- Ties the two ends of a picker's slide frame together along one side, and stiffens it.
- Datum: the rail's outer end, x 0, and the contact plane on the end pieces; z 0 at mid height.
- End plate: a block 42 mm high with M5 threads at x 9, z ±12.
- Frame root: a block 44 mm high with M5 threads at x 497 and 521, z 0. The frame ends at x 533.
- Alongside: a 20 mm steel rod, 47 mm inside the contact plane. A slide with 52 mm bosses runs on it and reaches to 21 mm from that plane.
- Load: the slide weighs 12 kg and travels along the frame. The frame is held at its root only, and swings up to 90° about an axis along its length, so the weight also comes sideways.
- Indoors, oil mist. 400 a year.

The rod alone sags under the slide, so this rail should be clearly stiffer than the rod without adding much weight. A channel 54 mm high with 3 mm walls has about 117,000 mm⁴. In aluminium that is five times the bending stiffness of the 20 mm steel rod, as long as the frame is upright.

Swung out, the slide bends the rail sideways. There it has only about 13,000 mm⁴, little over half the rod's stiffness. But the end pieces then hold the frame's two rods and two rails like a ladder, and each bends in an S. With 12 kg at the outer end and 470 mm free, the rods alone would give 118 × 470³ / (24 × 210,000 × 7,850) = 0.3 mm, and the rails bring that down to 0.2 mm.

The shape is the same along its whole length, so it is extruded in 6063, sawn to 533 mm and drilled in a jig. Bending it from sheet would give rounder, less exact corners for the end blocks.

The flanges point inward and leave 48 mm between them, which takes both blocks. They reach 20 mm past the contact plane and stay clear of the slide's bosses. The outside is smooth, with rounded edges where hands reach for the machine.

Holes of 5.5 mm let the M5 screws take up small errors in the frame's length. Anodising protects it.

The model, in OpenSCAD:

```openscad
// Side rail. Its outer face is y 0, the contact plane y 3, and the flanges point toward +y.

$fn = 96;
eps = 0.5;

BOTH = [-1, 1];
HUB_REAR = -86;
ROOT_X = -110;
SIDE_W = 23;
SIDE_H = 54;
SIDE_T = 3;
END_X = -619;
SIDE_L = HUB_REAR - END_X;
ROOT_BOLTS_X = [-12, 12];
END_BOLTS = [9, 12];
SIDE_HOLE_D = 5.5;
SIDE_HOLES = [
    for (k = BOTH) [END_BOLTS[0], 0, k * END_BOLTS[1]],
    for (x = ROOT_BOLTS_X) [ROOT_X - END_X + x, 0, 0]
];

ROOT_R = 3;
EDGE_R = 1;

function arc(centre, r, from, to, steps = $fn / 4) =
    [for (i = [0:steps])
        let (a = from + (to - from) * i / steps)
        centre + r * [cos(a), sin(a)]];

// Points on the +y side, followed by their images on the -y side.
function mirrored(points) = concat(
    points,
    [for (i = [len(points) - 1:-1:0]) [points[i][0], -points[i][1]]]
);

module drill(spots, d, depth) {
    for (spot = spots)
        translate(spot - [0, eps, 0])
            rotate([-90, 0, 0])
                cylinder(d = d, h = depth + 2 * eps);
}

module side_section() {
    half = SIDE_H / 2;
    polygon(mirrored(concat(
        arc([ROOT_R, half - ROOT_R], ROOT_R, 180, 90),
        arc([SIDE_W - EDGE_R, half - EDGE_R], EDGE_R, 90, 0),
        arc([SIDE_W - EDGE_R, half - SIDE_T + EDGE_R], EDGE_R, 0, -90),
        arc([SIDE_T + EDGE_R, half - SIDE_T - EDGE_R], EDGE_R, 90, 180)
    )));
}

module rail() {
    difference() {
        rotate([90, 0, 90])
            linear_extrude(SIDE_L)
                side_section();
        drill(SIDE_HOLES, SIDE_HOLE_D, SIDE_T);
    }
}

rail();
```
